- Holds the camera board of an underwater drone square in its tube, and centres the front end of the electronics tray there.
- Datum: the tube's axis and the front face of the tray's end tabs.
- Tube bore: 63.5 mm. The tube slides on from the front, over this part.
- Tray tabs: two M2.5 threads, 10.5 mm either side and 13.2 mm below the axis.
- Camera board: 48 mm across, its back 12.4 mm ahead of the datum. Three 2.4 mm holes on a 20 mm radius, at 30, 150 and 270 degrees. Parts stand 4 mm off its back.
- A flat cable 12.5 mm wide runs aft from the board close to the axis.
- The end of the front cap comes to 5 mm ahead of the datum, near the wall.
- Load: the 16 g camera and ordinary handling. Dry. 2,000 needed yearly.

The loads are small; what counts is position. A round plate 62.8 mm across fits the 63.5 mm bore with about 0.3 mm all round, and so centres both the camera and the tray's front end.

PC-ABS is stiff and holds its size, and moulding gives plate, posts and holes in one shot. The plate is 2 mm thick. A rim stands 2 mm forward at its edge, which stiffens it and stays 1 mm clear of the front cap. The outside tapers by 0.5 mm toward the front, where the tube comes on, so it serves as both draft and lead-in.

Three posts, 4.8 mm across and 10.4 mm high, bring the board to its place and leave room for the parts on its back. Their holes, 1.8 mm across at the board, run right through and take thread-forming screws. The 22 mm opening in the middle passes the flat cable. The back is flat, so it seats squarely on the tabs and makes a simple parting face.

The part in CadQuery (millimetres):

```python
"""Camera carrier.

z runs aft along the tube's axis, x to starboard and y up. The front face of the tray's tabs is at z = 52 (TRAY_X).
"""

import math
import cadquery as cq

SIDES = (-1, 1)  # port, starboard
DRAFT = 0.6
PCB = 1.6
TRAY_X = 52
FORE_TAB = (10.5, -13.2)  # x and y of the hole; the carrier is screwed to the fore tabs only
CAMERA_X = 38
CAMERA_SCREW_R = 20
CARRIER_D, CARRIER_T = 62.8, 2


def polar(radius, angle):
    return radius * math.cos(math.radians(angle)), radius * math.sin(math.radians(angle))


CARRIER_HOLES = [(side * FORE_TAB[0], FORE_TAB[1]) for side in SIDES]
CAMERA_SCREWS = [polar(CAMERA_SCREW_R, angle) for angle in (30, 150, 270)]


def pin(x, y, d, z0, z1, draft=DRAFT):
    """A drafted round that is d across at z0 and grows toward z1."""
    height = abs(z1 - z0)
    return cq.Workplane(
        obj=cq.Solid.makeCone(
            d / 2,
            d / 2 + height * math.tan(math.radians(draft)),
            height,
            cq.Vector(x, y, z0),
            cq.Vector(0, 0, z1 - z0),
        )
    )


front = TRAY_X - CARRIER_T
body = (
    cq.Workplane("XZ")
    .polyline([
        (11, TRAY_X),
        (11.1, front),
        (CARRIER_D / 2 - 1.8, front),
        (CARRIER_D / 2 - 1.7, front - 2),
        (CARRIER_D / 2 - 0.5, front - 2),
        (CARRIER_D / 2, TRAY_X),
    ])
    .close()
    .revolve(360, (0, 0, 0), (0, 1, 0))
)
for x, y in CAMERA_SCREWS:
    body = body.union(pin(x, y, 4.8, CAMERA_X + PCB, front))
for x, y in CAMERA_SCREWS:
    body = body.cut(pin(x, y, 1.6, TRAY_X, CAMERA_X, 0.5))
for x, y in CARRIER_HOLES:
    body = body.cut(pin(x, y, 2.8, TRAY_X, front))

result = body
```
